Behind a robot's pedestal stands an electrical box, 260 mm deep, 660 wide and 408 high, and this piece makes its rear and both ends. Its partner is one bent sheet, 4 mm thick and 652 mm wide, that forms front, roof and floor and fits between the two ends; once they are joined for good, a 160 × 90 mm circuit board, a battery and an earth bar on the front wall must still be fitted and serviced from behind, through an opening closed by a flat cover of 620 × 360 mm on a rubber gasket. Hoses and splashes call for IP65, and the works needs 30 a year.

Rear and ends come from one sheet of 4 mm S235, laser-cut and bent twice, so the two rear corners need no seam. The ends fold forward by the full 260 mm and cover the edges of the partner sheet. The seams that remain are welded all round, which seals them, and the box is painted afterwards.

The opening is 560 × 300 mm, as large as the cover allows with a 30 mm rim for the gasket. Arm and screwdriver reach the whole front wall through it.

Fourteen M4 threads are tapped straight into the rim, 148 mm apart along it and 111 mm up the sides, so that the cover presses evenly and no loose nut has to be held inside. But they go right through the wall, and the gasket can't stop water that creeps in under a screw's head and along its thread: with dry screws the box has fourteen small leaks and can't count as IP65. So each screw goes in with thread sealant, of a low-strength grade that lets an M4 out again, and it is renewed whenever the cover has been off. The opening's corners are rounded to 10 mm.

The model, in OpenSCAD:

```openscad
// Box back.

$fn = 96;
eps = 0.01;

M4 = 4;

function grid(us, vs) = [for (u = us, v = vs) [u, v]];

BOX_REAR = -1000;
BOX_FRONT = -740;
BOX_Y = 330;
BOX_Z = 72;
BOX_TOP = 480;
BOX_T = 4;
WINDOW = [150, 280];
// their threads go right through the wall, so they are fitted with low-strength thread sealant, for IP65
BOX_COVER_SCREWS = concat(
    grid([-166, 166], [-296, -148, 0, 148, 296]),
    grid([-55, 55], [-296, 296])
);
BEND_R = BOX_T;  // the inside radius of every bend is one thickness

BOX_HALF_H = (BOX_TOP - BOX_Z) / 2;
BOX_DEPTH = BOX_FRONT - BOX_REAR;

// A trough, open at the top, with its bends of radius r
module trough(r, top) {
    y = BOX_Y - BOX_T - BEND_R;
    z = BOX_T + BEND_R;
    hull() {
        for (way = [-1, 1])
            translate([way * y, z]) circle(r);
        translate([-y - r, z]) square([2 * (y + r), top - z]);
    }
}

module folded() {
    rotate([90, 0, 90])
        linear_extrude(2 * BOX_HALF_H + 2, center = true)
            difference() {
                trough(BEND_R + BOX_T, BOX_DEPTH + 1);
                trough(BEND_R, BOX_DEPTH + 2);
            }
}

// The side walls' outline, with its front corners rounded
module side_outline() {
    r = 2 * BOX_T;
    hull() {
        for (way = [-1, 1])
            translate([way * (BOX_HALF_H - r), BOX_DEPTH - r]) circle(r);
        translate([-BOX_HALF_H, -1]) square([2 * BOX_HALF_H, 2]);
    }
}

module box_window() {
    offset(r = 10) offset(delta = -10)
        square(2 * WINDOW, center = true);
}

// Its web is the rear wall, with x up; the side walls fold forward. It is welded to the box all round.
module box_back() {
    difference() {
        intersection() {
            folded();
            rotate([90, 0, 0])
                linear_extrude(2 * BOX_Y + 2, center = true)
                    side_outline();
        }
        translate([0, 0, -eps])
            linear_extrude(BOX_T + 2 * eps) {
                box_window();
                for (spot = BOX_COVER_SCREWS)
                    translate(spot) circle(d = M4);
            }
    }
}

box_back();
```
